- Fix a micro gear motor, lying on its side, to a flat floor inside a camera head. The same part serves two motors.
- Origin: shaft axis at the motor's front face; x sideways, y up from the floor, z forward; mm. The floor is at y = -3, recessed under the motor.
- Motor: 12 wide, 10 high, with a boss of 4 diameter and 0.8 high, and two M1.6 threads, 1.5 deep, at x = ±4.5.
- Floor: M2 threads at (x, z) = (-11.2, -3.7) and (-9.2, -7.7). At one of the two places, 2.5 dowels also stand 4 high at x = -10.2, z = -0.5 and -10.9, to set a gear mesh.
- Next parts: 2.5 ahead of the motor's face, within 2.9 of the shaft's axis or beyond x = -6.4. Cover: at y = 8, but at y = 5.5 beyond x = 1.2.
- Twist from the motor: up to 0.22 N m. Dry gas.
- 200 a year.

The dowelled motor's gear mesh depends on this part, so I mill it from solid 6061; a bent sheet would leave the angle between face and floor to the bending.

It is an L seen from above. A front plate 1.6 mm thick takes the motor's boss in a 4.02 mm hole and its two screws; an M1.6 x 3 then reaches 1.4 mm into the gearbox, short of the thread's end. The plate also stays clear of the part 2.5 mm ahead.

The other arm is a solid leg beside the motor, 7.6 mm wide with 0.4 mm of air to the gearbox. It stands on the floor and is 6.5 mm high, which leaves room under the cover for screw heads.

Two M2 screws pass down through it. Their stagger puts them 4.5 mm apart, enough for 3.8 mm heads. Dowel holes of 2.52 mm, 10.4 mm apart, fix position and angle; where no dowels stand they stay empty.

The part in build123d (millimetres):

```python
"""Motor bracket."""

import math
from build123d import *

CLEAR = {1.6: 1.8, 2: 2.4, 3: 3.4, 4: 4.5, 5: 5.5, 6: 6.6, 8: 9}
SEAT = 0.02
DOWEL = (2.5, 8)
BRACKET_T, BRACKET_Y, BRACKET_X, BRACKET_L = 1.6, (-3, 3.5), (-14, -6.4, 6.4), 13
BRACKET_SCREWS, BRACKET_DOWELS = [(-11.2, -3.7), (-9.2, -7.7)], [(-10.2, z) for z in (-0.5, -10.9)]  # staggered, for their heads
DOWN = (Align.CENTER, Align.CENTER, Align.MAX)


def polygon(plane, *corners):
    """A closed outline. A third number at a corner chamfers it, or rounds it if negative."""
    points, turns = [Vector(c[0], c[1]) for c in corners], []
    for i, (corner, p) in enumerate(zip(corners, points)):
        size = corner[2] if len(corner) > 2 else 0
        a, b = (points[i - 1] - p).normalized(), (points[(i + 1) % len(points)] - p).normalized()
        half = math.radians(a.get_angle(b)) / 2
        leg = size if size >= 0 else -size / math.tan(half)
        turns.append((p + a * leg, p + (a + b).normalized() * -size * (1 / math.sin(half) - 1) if size < 0 else None, p + b * leg))
    with BuildSketch(plane) as sketch:
        with BuildLine():
            for i, (start, middle, end) in enumerate(turns):
                if (start - turns[i - 1][2]).length > 1e-6:
                    Line(turns[i - 1][2], start)
                if middle is not None:
                    ThreePointArc(start, middle, end)
                elif (end - start).length > 1e-6:
                    Line(start, end)
        make_face()
    return sketch.sketch


def rounded(plane, box, grow=0):
    """A rounded rectangle (u0, u1, v0, v1, radius); a sixth number is another radius at v1."""
    u0, u1, v0, v1 = box[0] - grow, box[1] + grow, box[2] - grow, box[3] + grow
    low, high = -box[4] - grow, -box[-1] - grow
    return polygon(plane, (u0, v0, low), (u1, v0, low), (u1, v1, high), (u0, v1, high))


def at(point, normal):
    return Location(Plane(point, z_dir=normal))


def hole(d, depth):
    Cylinder(d / 2, depth, align=DOWN, mode=Mode.SUBTRACT)


MICRO_SCREWS, MICRO_PILOT = [(-4.5, 0), (4.5, 0)], 4.02

with BuildPart() as bracket:
    for x, z in ((BRACKET_X[2], 0), (BRACKET_X[1], -BRACKET_L)):
        extrude(rounded(Plane.XY.offset(z), (BRACKET_X[0], x, *BRACKET_Y, 0)), BRACKET_T - z, dir=(0, 0, 1))
    with Locations((0, 0, BRACKET_T)):
        hole(MICRO_PILOT, BRACKET_T)
        with Locations(*MICRO_SCREWS):
            hole(CLEAR[1.6], BRACKET_T)
    for places, d in ((BRACKET_SCREWS, CLEAR[2]), (BRACKET_DOWELS, DOWEL[0] + SEAT)):
        with Locations(*[at((x, BRACKET_Y[1], z), (0, 1, 0)) for x, z in places]):
            hole(d, BRACKET_Y[1] - BRACKET_Y[0])

result = bracket.part
```
